The front wall of a toy excavator's bucket is also its digging edge. It fits between two sides 37 mm apart and 2.5 mm thick; the datum is the centre of the slot that each side has for a 6 mm tab. A 2 × 7 mm tapping screw enters from each side 8.5 mm below it, towards the mouth. The sides end about 16 mm below the datum, and there are 13 mm of room above. The edge should reach past the sides to scoop rice or beads off a table, look like an excavator's, and be safe for children's hands. Pushed hard, the arm presses it down with about 4 N, perhaps on one corner. Quantity: 20,000 a year, no glue.

The edge has to come out ahead of the sides, so the plate runs 24 mm below the datum, about 8 mm past them, and 12 mm above it. It is 2.5 mm plywood, cut by laser, teeth included.

Eight teeth share the 37 mm width, each 4.6 mm wide at its root and 4 mm long. Their tips are 1 mm wide instead of pointed, for the children's sake. If a single tooth takes the whole 4 N, its root sees 4 × 4 = 16 N mm, or 3.3 MPa, which plywood bears easily.

A tab at each end fixes the plate's place, and a screw below it stops the plate from turning about the tabs. The screw bites in a slit 1.5 mm wide and 4.8 mm deep. Between the slits 27 mm of full wood remain, stressed to about 2 MPa.

The model, in build123d:

```python
"""Bucket lip."""

from build123d import *

T = 2.5  # modelling plywood
TAB = 6
LEAD_IN = 0.4
SLIT_W, SLIT_SPARE = 1.5, 0.3  # a tapping screw enters an edge by a slit, which runs on past its tip
TAPPING_L = 7
BUCKET_GAP = 37
LIP_ABOVE = 12
LIP_BELOW = 24
LIP_SCREW = 8.5
TEETH, TOOTH_L, TOOTH_TIP = 8, 4, 1


def aimed(at, angle):
    return Pos(*at) * Rot(0, 0, angle)


def tabs(places, length, heading, reach=T):
    """Tabs with a lead-in, which stand on an edge at these places and point along the heading."""
    half = length / 2
    with Locations(*[aimed(at, heading) for at in places]):
        Polygon((0, -half), (reach - LEAD_IN, -half), (reach, LEAD_IN - half), (reach, half - LEAD_IN), (reach - LEAD_IN, half), (0, half), align=None)


def side_tabs(places, gap, length=TAB):
    """Tabs at these x on both edges of a plate that spans a gap along y."""
    for side in (-1, 1):
        tabs([(x, side * gap / 2) for x in places], length, side * 90)


def slits(places, screw_length=TAPPING_L):
    """Slits for screws, along y, in the edges at these places."""
    with Locations(*places):
        Rectangle(SLIT_W, 2 * (screw_length - T + SLIT_SPARE), mode=Mode.SUBTRACT)


root, pitch = LIP_BELOW - TOOTH_L, BUCKET_GAP / TEETH
with BuildPart() as lip:
    with BuildSketch():
        with Locations((-LIP_ABOVE, 0)):
            Rectangle(LIP_ABOVE + root, BUCKET_GAP, align=(Align.MIN, Align.CENTER))
        with Locations((root, 0)), GridLocations(0, pitch, 1, TEETH):
            Polygon((0, -pitch / 2), (TOOTH_L, -TOOTH_TIP / 2), (TOOTH_L, TOOTH_TIP / 2), (0, pitch / 2), align=None)
        side_tabs([0], BUCKET_GAP)
        slits([(LIP_SCREW, -BUCKET_GAP / 2), (LIP_SCREW, BUCKET_GAP / 2)])
    extrude(amount=T)

result = lip.part
```
